A lantern hangs by this part. Four posts, 4.5 mm thick with 3 mm tenons, carry it on a 103 mm circle, 90 degrees apart; the posts' shoulders are the datum. Two M4 studs, brazed in, point outward 7 mm above it, in line with two opposite posts, and take the handle 64 mm from the lantern's axis: 80 N in all when the lantern is jerked. A glass, 88 mm in diameter, comes up through the middle to 10.5 mm, must be steadied with about 1 mm of room a side, and lifts out upward. The burner's casing, with a round skirt of 113.6 mm outside diameter, notched over the studs' 7 mm heads inside the wall, drops in from above and must be centred and carried with its foot 1.7 mm above the datum; its flange then passes at 12 mm. The hood's skirt, 117.8 mm inside, goes round the outside. It is hot, outdoors, in salt air. Yearly number: 20,000.

Posts below, studs at the side and a casing inside suggest an angle section: a flat floor with an upright wall. Drawn as a shallow cup from 1 mm brass C260 and pierced, it comes from one blank without a joint. Brass takes the brazed studs and, nickel plated afterwards, the salt air.

The wall is 116.6 mm outside, 0.6 mm a side within the hood, and 114.6 mm inside, which centres the casing with 0.5 mm a side. The 2 mm radius inside the corner catches the casing's foot 1.7 mm up. The wall is 11.5 mm high, just under the casing's flange.

The floor's 90 mm opening gives the glass its 1 mm a side. Four 3.1 mm holes take the tenons, which are riveted over.

Each stud carries 40 N, or some 10 MPa on the edge of its 4.1 mm hole. The handle pulls about 6 mm outside the wall, so some 250 Nmm also bend the sheet there; a pull test must show that 1 mm is enough. Since the studs stand over two posts, the pull crosses only about 6 mm of floor before it goes down. Its lever to the post is 12.5 mm, though, so up to 500 Nmm bend the floor there, and the pull test must be made on a ring riveted to its posts.

CAD program (FreeCAD, mm):

```python
"""Top ring. Heights count from the lantern's foot; the posts' shoulders, the brief's datum, are at RING_Z."""

import FreeCAD as App
import Part
from FreeCAD import Vector

M4 = (4, 0.7)
SEAM = 0.1  # play on the diameter of a soldered or riveted seat
UPRIGHTS = 4
UPRIGHT_R = 51.5
TENON_D = 3
RING_T, RING_Z, RING_R, RING_CORNER, RING_TOP, RING_MOUTH = 1, 224.5, 58.3, 2, 236, 90
SKIRT_R = 59.5
PIVOT_Z = 231.5


def rounded_cylinder(radius, z, corner):
    """Cylinder from z up to RING_TOP, its bottom edge rounded."""
    body = Part.makeCylinder(radius, RING_TOP - z, Vector(0, 0, z))
    bottom = [e for e in body.Edges if e.BoundBox.ZMax < z + corner]
    return body.makeFillet(corner, bottom)


# RING_CORNER is the radius inside the pressing
ring = rounded_cylinder(RING_R, RING_Z, RING_CORNER + RING_T).cut(
    rounded_cylinder(RING_R - RING_T, RING_Z + RING_T, RING_CORNER)
)

mouth = Part.makeCylinder(RING_MOUTH / 2, RING_T, Vector(0, 0, RING_Z))
tenon = Part.makeCylinder((TENON_D + SEAM) / 2, RING_T, Vector(UPRIGHT_R, 0, RING_Z))
tenons = [
    tenon.rotated(Vector(0, 0, 0), Vector(0, 0, 1), i * 360 / UPRIGHTS)
    for i in range(UPRIGHTS)
]

pivots = Part.makeCylinder(
    (M4[0] + SEAM) / 2, 2 * SKIRT_R, Vector(0, -SKIRT_R, PIVOT_Z), Vector(0, 1, 0)
)

result = ring.cut([mouth, pivots] + tenons)
Part.show(result)
```
